This is the inboard half of the fold joint in a spraying drone's arm, 800 a year. Datum: centre of the joint's mating face, x outward along the arm, z up.

- Inboard, a 35 mm tube ends at x = −13.5, with a 4.05 mm hole in its top at x = −25 that must be engaged.
- The outboard half swings 120° on a vertical 6 mm screw at (0, −28). Its knuckle is 25.9 mm tall.
- That half has a pocket in its face, y −3 to 21.5, z ±10.5, 18.5 mm deep. A conical pin enters it from +y at x = 9: 6 mm across at y = 15, widening 10° a side. It must pull the joint shut, and withdraws 6 mm for folding.
- Leads and a hose run through a 22 mm passage on the axis, and bend when the arm folds.
- A small ring for a lanyard hangs on this half.

The rotor lifts with 125 N at x = 325.

Lift pries the joint open about the top edge of its face. With a flange 40 mm high that is 125 × 325 / 20 = 2.0 kN, and the pin, 17.5 mm from the axis against the pivot's 28, takes about 1.25 kN of it. A tongue 14 mm wide reaches into the pocket to meet the pin. Beside the pin's hole it has about 64 mm² left, so it sees 20 MPa.

The tongue's conical seat is 0.1 mm a side wider than the pin and 0.1 mm nearer the flange. The pin therefore bears on the far side only and draws the faces together. The tongue's crest follows a 48.6 mm radius about the pivot and passes under the withdrawn pin.

I mill it from 6061 in one piece, so that bore, face and pivot stay true to each other. Two 7 mm cheeks straddle the knuckle. A slit sleeve with two M3 screws grips the tube, and an M4 thread in its top takes the key screw. The passage's mouth is rounded to 4 mm on the pivot's side, where the leads bend.

The part in FreeCAD (millimetres):

```python
"""Inner hinge."""

import math
import FreeCAD as App
import Part
from FreeCAD import Vector

TUBE_D = 35
SEAT_PLAY, KEY_D, KEY_INSET = 0.1, 4, 12  # a tube's usual play in its seats; an M4 key screw in a hole of the arm tube clocks and retains each joint
TUBE_SEAT = TUBE_D + SEAT_PLAY
LUG_HALF, LUG_REACH, LUG_SCREW, LUG_SEAT, LUG_FILLET, SLIT, SAW_D, SAW_DEPTH = 7, 8, 4.2, 4, 3.2, 1, 50, 4.5
SLEEVE_D, LUG_LENGTH, LUG_STATIONS = 39, 19, (5, 14)
HINGE_SLEEVE = 56
HINGE_FLANGE = 9
HINGE_HALF = 20
HINGE_SIDE = 20.5
PASSAGE = 22
INNER_SEAT = 13
PIVOT, KNUCKLE, FORK = 28, 7, 13
PIVOT_D = 6
PASSAGE_ROUND = 4
PASSAGE_PILOT = 2
PASSAGE_ARC = 140
TONGUE = (11.3, 20)
TONGUE_HALF = 7
TONGUE_LENGTH = 17.5
CREST, CREST_ANGLES = 48.6, (21, 14.5, 8)  # the tongue's crest, as radius and angles about the pivot: it passes 0.8 under the drawn pin
LOCK_X = 9
LOCK_FACE = 28
LOCK_TAPER, LOCK_DRAW = 10, 0.1  # the pin's cone; its seat is so much wider and nearer the flange, and so draws the joint shut
EAR_Y, EAR_HOLE, EAR_THICK = 17, 23.5, 2

X, Y, Z = Vector(1, 0, 0), Vector(0, 1, 0), Vector(0, 0, 1)


def polar(radius, angle):
    return radius * math.cos(math.radians(angle)), radius * math.sin(math.radians(angle))


def rod(d, start, end):
    """A round feature from one point to another."""
    way = Vector(*end) - Vector(*start)
    return Part.makeCylinder(d / 2, way.Length, Vector(*start), way)


def block(xs, ys, zs):
    return Part.makeBox(abs(xs[1] - xs[0]), abs(ys[1] - ys[0]), abs(zs[1] - zs[0]), Vector(min(xs), min(ys), min(zs)))


def outline(points, *arcs):
    """A face from a run of straight edges and the arcs that close it."""
    edges = Part.makePolygon(points).Edges
    return Part.Face(Part.Wire(edges + [Part.Arc(*arc).toShape() for arc in arcs]))


def pinch():
    """M3 pinch screws and the saw cut of the sleeve. The heads lie toward -z."""
    y = -SLEEVE_D / 2 - LUG_SCREW
    tools = []
    for station in LUG_STATIONS:
        x = station - HINGE_SLEEVE
        tools.append(rod(6, (x, y, -LUG_SEAT), (x, y, -SLEEVE_D / 2)))
        tools.append(rod(3.4, (x, y, 0), (x, y, -LUG_HALF)))
        tools.append(rod(3, (x, y, 0), (x, y, LUG_HALF + 2)))
    near = SAW_DEPTH - SLEEVE_D / 2
    far = near - SAW_D
    end = -INNER_SEAT - SAW_D / 2
    z = -SLIT / 2
    saw = outline(
        [Vector(end, far, z), Vector(end - SAW_D, far, z), Vector(end - SAW_D, near, z), Vector(end, near, z)],
        (Vector(end, near, z), Vector(end + SAW_D / 2, (near + far) / 2, z), Vector(end, far, z)),
    )
    tools.append(saw.extrude(Vector(0, 0, SLIT)))
    return tools


def sleeve():
    """A slit sleeve for an arm tube, with the lug at its mouth."""
    r = SLEEVE_D / 2
    lug_end = LUG_LENGTH - HINGE_SLEEVE
    mouth = rod(SLEEVE_D, (-HINGE_SLEEVE, 0, 0), (lug_end, 0, 0))
    lug = block((-HINGE_SLEEVE, lug_end), (-r - LUG_REACH, 0), (-LUG_HALF, LUG_HALF))
    mouth = mouth.fuse(lug).removeSplitter()

    def lug_edges(shape):
        return [e for e in shape.Edges
                if abs(e.Length - LUG_LENGTH) < 1e-4 and abs(abs(e.CenterOfMass.z) - LUG_HALF) < 1e-4]

    mouth = mouth.makeFillet(LUG_FILLET, [e for e in lug_edges(mouth) if e.CenterOfMass.y > -r])
    mouth = mouth.makeFillet(1, [e for e in lug_edges(mouth) if e.CenterOfMass.y < -r - LUG_REACH + 0.01])
    return [mouth, rod(SLEEVE_D, (lug_end, 0, 0), (-HINGE_FLANGE, 0, 0))]


def socket(diameter, depth):
    """A bore for a tube, with a lead-in."""
    r = diameter / 2
    x = -HINGE_SLEEVE
    section = outline([Vector(x, 0, 0), Vector(x, r + 0.4, 0), Vector(x + 0.4, r, 0),
                       Vector(x + depth, r, 0), Vector(x + depth, 0, 0), Vector(x, 0, 0)])
    return section.revolve(Vector(0, 0, 0), X, 360)


def knuckle(z):
    """The plan of the fork."""
    px, py = polar(KNUCKLE, 225)
    top = KNUCKLE - 1 - PIVOT
    nose = math.sqrt(KNUCKLE**2 - (KNUCKLE - 1)**2)
    return outline(
        [Vector(nose, top, z), Vector(0, top, z), Vector(0, -HINGE_SIDE, z), Vector(-HINGE_FLANGE, -HINGE_SIDE, z),
         Vector(-HINGE_FLANGE, -PIVOT - 1, z), Vector(px, py - PIVOT, z)],
        (Vector(px, py - PIVOT, z), Vector(*polar(KNUCKLE, -45), z) - Vector(0, PIVOT, 0), Vector(nose, top, z)),
    )


def ear():
    """The ear beyond the flange's upper side, blended into it."""
    x = -HINGE_FLANGE
    r = HINGE_SIDE - EAR_Y
    inner = EAR_Y - r
    root, rise = inner - LUG_FILLET, HINGE_HALF + LUG_FILLET
    dy, dz = polar(LUG_FILLET, -45)
    plan = Part.Face(Part.Wire([
        Part.LineSegment(Vector(x, root, HINGE_HALF), Vector(x, HINGE_SIDE, HINGE_HALF)).toShape(),
        Part.LineSegment(Vector(x, HINGE_SIDE, HINGE_HALF), Vector(x, HINGE_SIDE, EAR_HOLE)).toShape(),
        Part.Arc(Vector(x, HINGE_SIDE, EAR_HOLE), Vector(x, EAR_Y, EAR_HOLE + r), Vector(x, inner, EAR_HOLE)).toShape(),
        Part.LineSegment(Vector(x, inner, EAR_HOLE), Vector(x, inner, rise)).toShape(),
        Part.Arc(Vector(x, inner, rise), Vector(x, root + dy, rise + dz), Vector(x, root, HINGE_HALF)).toShape(),
    ]))
    return plan.extrude(Vector(EAR_THICK, 0, 0))


def round_passage():
    """Rounds the passage's mouth on the pivot's side, and runs out as the cutter does."""
    r, pilot = PASSAGE_ROUND, PASSAGE_PILOT
    face = App.Placement(Vector(0, 0, 0), App.Rotation(Vector(0, -1, 0), Vector(0, 0, -1), Vector(1, 0, 0), "ZXY"))
    dx, dz = polar(r, 135)
    cutter = outline(
        [Vector(pilot + r, 0, 0), Vector(0, 0, 0), Vector(0, 0, -r), Vector(pilot, 0, -r)],
        (Vector(pilot, 0, -r), Vector(pilot + r + dx, 0, dz - r), Vector(pilot + r, 0, 0)),
    )
    ends = [App.Placement(Vector(0, 0, 0), App.Rotation(Z, s * PASSAGE_ARC / 2))
            * App.Placement(Vector(PASSAGE / 2 - pilot - 0.01, 0, 0), App.Rotation()) for s in (-1, 1)]
    sweep = cutter.transformed(ends[0].toMatrix()).revolve(Vector(0, 0, 0), Z, PASSAGE_ARC)
    tools = [sweep.transformed(face.toMatrix())]
    for end, turn in zip(ends, (180, 0)):
        place = face * end * App.Placement(Vector(0, 0, 0), App.Rotation(Z, turn))
        tools.append(cutter.revolve(Vector(0, 0, 0), Z, 180).transformed(place.toMatrix()))
    return tools


def lock_cone(y):
    """The radius of the lock pin's nose, at y of the hinge."""
    return PIN_NOSE + (y - LOCK_FACE - PIN_TIP) * math.tan(math.radians(LOCK_TAPER))


PIN_TIP = TONGUE[1] - 5 - LOCK_FACE
PIN_NOSE = 3

flange = block((-HINGE_FLANGE, 0), (-HINGE_SIDE, HINGE_SIDE), (-HINGE_HALF, HINGE_HALF))
adds = sleeve()
for s in (1, -1):
    adds.append(knuckle(s * FORK).extrude(Vector(0, 0, s * (HINGE_HALF - FORK))))
# one carries a ring for a lanyard
adds += [ear(), ear().mirror(Vector(0, 0, 0), Z)]
crest = [(x, y - PIVOT) for x, y in (polar(CREST, 90 - angle) for angle in CREST_ANGLES)]
tongue = [(0, TONGUE[0]), (TONGUE_LENGTH, TONGUE[0]), (TONGUE_LENGTH, crest[0][1]), *crest[1:], (0, TONGUE[1]), (0, TONGUE[0])]
adds.append(outline([Vector(x, y, -TONGUE_HALF) for x, y in tongue]).extrude(Vector(0, 0, 2 * TONGUE_HALF)))
piece = flange.multiFuse(adds).removeSplitter()

key_x = -INNER_SEAT - KEY_INSET
cuts = [
    socket(TUBE_SEAT, HINGE_SLEEVE - INNER_SEAT),
    rod(KEY_D, (key_x, 0, SLEEVE_D / 2 + 1), (key_x, 0, SLEEVE_D / 2 - 5)),
    rod(PASSAGE, (-INNER_SEAT, 0, 0), (0, 0, 0)),
]
cuts += round_passage()
cuts.append(Part.makeCone(lock_cone(TONGUE[0]) + LOCK_DRAW, lock_cone(TONGUE[1] + 1) + LOCK_DRAW, TONGUE[1] + 1 - TONGUE[0],
                          Vector(LOCK_X - LOCK_DRAW, TONGUE[0], 0), Y))
cuts.append(rod(PIVOT_D, (0, -PIVOT, -HINGE_HALF), (0, -PIVOT, HINGE_HALF)))
for s in (1, -1):
    cuts.append(rod(2, (-HINGE_FLANGE, EAR_Y, s * EAR_HOLE), (EAR_THICK - HINGE_FLANGE, EAR_Y, s * EAR_HOLE)))
cuts += pinch()
for tool in cuts:
    piece = piece.cut(tool)

result = piece.removeSplitter()
Part.show(result)
```
